A toy rotor head has a balance bar that steers the blades below it, and this piece joins the two. It connects two plastic balls, each 2.0 mm in diameter on a 1.2 mm stem, one 10.0 mm above the other. Both stems point toward the mast, which is 8.1 mm away, so the piece goes on from outside, by hand and without tools. In use it leans up to 12° and twists up to 20° on the balls. It must move freely, because friction spoils the steering. The head spins at up to 3,750 rpm, which tries to throw the piece off. The toy needs two, or 400,000 a year.

It has to snap on once, stay on and then move without drag. Acetal is springy and slides well, so a single moulding does it.

Each end is an eye, 3.7 mm across and 1.3 mm thick, with a spherical socket of 2.15 mm. The 2.0 mm ball has 0.15 mm of play. Because the eye is thinner than the ball, the socket opens on each face to 1.7 mm. The ball has to spread it by about 0.3 mm to get in, and a 1 mm slit at the outer end lets it spring.

The sockets are 10 mm apart, joined by a bar 1.2 mm wide. The opening also leaves room round the 1.2 mm stem as the link leans.

The link weighs about 0.04 g. At full speed it pulls outward with only 0.05 N, so a light snap is enough to hold it.

CAD program (FreeCAD, mm):

```python
"""Link, drawn lying flat, with its origin midway between the sockets. On the rotor head Y points up, and Z away from the mast, along the stems."""

import FreeCAD as App
import Part
from FreeCAD import Vector

SLIP = 0.15
BAR_RISE = 10
BALL_D = 2
LINK_EYE_D, LINK_W, LINK_T, LINK_SLIT = 3.7, 1.2, 1.3, 1

Z = Vector(0, 0, 1)
ends = [(BAR_RISE / 2, 90), (-BAR_RISE / 2, -90)]  # y of the eye, direction in which it opens

link = Part.makeBox(LINK_W, BAR_RISE, LINK_T, Vector(-LINK_W / 2, -BAR_RISE / 2, -LINK_T / 2))
eyes = []
for y, angle in ends:
    eye = Part.makeCylinder(LINK_EYE_D / 2, LINK_T, Vector(0, y, -LINK_T / 2))
    eyes.append(eye.rotated(Vector(0, y, 0), Z, -angle))  # seam inside the bar
link = link.multiFuse(eyes).removeSplitter()

# upright edges where the bar meets the eyes
corners = [e for e in link.Edges
           if abs(e.CenterOfMass.z) < 0.01 and abs(abs(e.CenterOfMass.x) - LINK_W / 2) < 0.01]
link = link.makeFillet(1, corners)

for y, angle in ends:  # sockets, slit so that they spring over the balls
    socket = Part.makeSphere((BALL_D + SLIP) / 2, Vector(0, y, 0))
    link = link.cut(socket.rotated(Vector(0, y, 0), Z, angle))  # seam inside the slit
for y in (BAR_RISE / 2, -BAR_RISE / 2 - LINK_EYE_D):
    link = link.cut(Part.makeBox(LINK_SLIT, LINK_EYE_D, LINK_T, Vector(-LINK_SLIT / 2, y, -LINK_T / 2)))

result = link
Part.show(result)
```
